When a chiller has little to cool, a solenoid valve feeds hot gas to the evaporator's inlet. This pipe joins the valve to the mixing tee there. x is from the cabinet's middle, y from its front, z from the floor, all in mm.

- Valve outlet: opens backward at x = 224, z = 398.8; socket bottom at y = 373.
- Mixing tee: opens upward at x = 84.8, y = 484.5; socket bottom at z = 249.
- Sockets for both ends: 9.62 bore, 8 deep.
- A 16 mm water hose slants upward from (197, 475, 355) to (156, 475, 474). Keep at least 5 mm away from it.
- The compressor's shell reaches back to y = 445 and up to z = 358.
- The gas comes in pulses and carries oil, which must not collect in the pipe.
- Pressure: 18 bar at most.
- Need: 300 a year.

Oil and the water hose shape this pipe. It leaves the valve level, then slants down and backward to a point over the tee, and drops into it. It rises nowhere, so oil runs on into the evaporator.

A square route, back to y = 484.5 and then straight across at the valve's height, would also take two bends. But at z = 399 it would run into the hose, which fills y = 467 to 483 there. The slanting leg passes in front of the hose with about 10 mm between them, and behind the compressor's shell.

I use soft copper tube of 9.52 x 0.7 mm, which suits both sockets, with two bends of 20 mm radius, of 74° and 65°. It is about 300 mm long and torch brazed. At 18 bar the wall sees 1.8 × 9.52 / (2 × 0.7) = 12 MPa, so the valve's pulses load it only lightly.

The part in CadQuery (millimetres):

```python
"""Hot gas pipe."""

import math
import cadquery as cq

X = cq.Vector(1, 0, 0)
Y = cq.Vector(0, 1, 0)
SIDES = (-1, 1)
COMPRESSOR_Y = 335
COMPRESSOR_FEET = (122, 203)
RAIL_Y = [COMPRESSOR_Y + side * COMPRESSOR_FEET[1] / 2 for side in SIDES]
COIL_X, COIL_FRONT, COIL_BOTTOM = (-215, 185), 10, 105
TUBE_PITCH = 25
TUBES_HIGH = 8
ROW_PITCH = TUBE_PITCH * math.sin(math.radians(60))
BLOCK_HEIGHT = TUBES_HIGH * TUBE_PITCH
BLOCK_Z = (COIL_BOTTOM, COIL_BOTTOM + BLOCK_HEIGHT)
HAIRPIN_X = (COIL_X[0] - 4, COIL_X[1] + 9)
BEND_LAP = 6
TUBE_38 = dict(d=9.52, wall=0.7, radius=20)
TEE_STOP = 7
NIPPLE_LENGTH = 21
HEADER_X = 224
SOLENOID_Y = 345
SOLENOID_SPAN = 56
PLATE_PORTS = (48, 250)
EVAPORATOR_AT = cq.Vector(6, RAIL_Y[1] + PLATE_PORTS[0] / 2, 367)
PLATE_SHEET = 0.4
CHANNEL = 2
PLATES = 17
COVER_SHEET = 3
PLATE_PITCH = CHANNEL + PLATE_SHEET
PACK = 2 * COVER_SHEET + PLATES * PLATE_PITCH
STUB_STOP = 4


def frame(at, axis, across=None):
    """A place whose z points along axis, and its x along across."""
    return cq.Plane(origin=at, xDir=across, normal=axis)


def fin_hole(row, k):
    """Row 0 meets the air first; the middle row lies half a pitch lower."""
    return (row + 0.5) * ROW_PITCH, (k + (0.25 if row == 1 else 0.75)) * TUBE_PITCH


def coil_mouth(block, row, k):
    y, z = fin_hole(row, k)
    return cq.Vector(HAIRPIN_X[1] - BEND_LAP, COIL_FRONT + y, BLOCK_Z[block] + z)


LAST = TUBES_HIGH - 1
EVAPORATOR = frame(EVAPORATOR_AT, X, Y)
GAS_STUBS = [EVAPORATOR.toWorldCoords((PLATE_PORTS[0] / 2, side * PLATE_PORTS[1] / 2, PACK)) for side in SIDES]
COIL_IN = [coil_mouth(block, 2, LAST) for block in (0, 1)]
GAS_Z = (COIL_IN[0].z + COIL_IN[1].z) / 2
SOLENOID_AT = cq.Vector(HEADER_X, SOLENOID_Y, GAS_Z)
EVAPORATOR_IN = GAS_STUBS[0] + X * STUB_STOP
MIXING_TEE = EVAPORATOR_IN + X * (NIPPLE_LENGTH + TEE_STOP)


def run(start, *moves):
    """The corners of a pipe: each move names the coordinates that change."""
    points = [start]
    for move in moves:
        points.append(cq.Vector(*(move.get(name, value) for name, value in zip("xyz", points[-1].toTuple()))))
    return points


HOT_GAS_PIPE = run(
    SOLENOID_AT + Y * (SOLENOID_SPAN / 2),
    dict(y=440),
    dict(x=MIXING_TEE.x, y=MIXING_TEE.y, z=330),
    dict(z=MIXING_TEE.z + TEE_STOP),
)


def rounded(points, radius):
    """The lines and arcs through points, with the same radius at each corner between the ends."""
    edges = []
    last = points[0]
    for before, corner, after in zip(points, points[1:], points[2:]):
        inward, onward = (corner - before).normalized(), (after - corner).normalized()
        half_turn = inward.getAngle(onward) / 2
        setback = radius * math.tan(half_turn)
        start, end = corner - inward * setback, corner + onward * setback
        middle = corner + (onward - inward).normalized() * (radius * (1 / math.cos(half_turn) - 1))
        edges.append(cq.Edge.makeLine(last, start))
        edges.append(cq.Edge.makeThreePointArc(start, middle, end))
        last = end
    edges.append(cq.Edge.makeLine(last, points[-1]))
    return cq.Wire.assembleEdges(edges)


def bent_tube(points, d, wall, radius):
    """A tube that starts at the origin."""
    points = [p - points[0] for p in points]
    return (
        cq.Workplane(frame(points[0], points[1] - points[0]))
        .circle(d / 2)
        .circle(d / 2 - wall)
        .sweep(rounded(points, radius))
    )


result = bent_tube(HOT_GAS_PIPE, **TUBE_38)
```
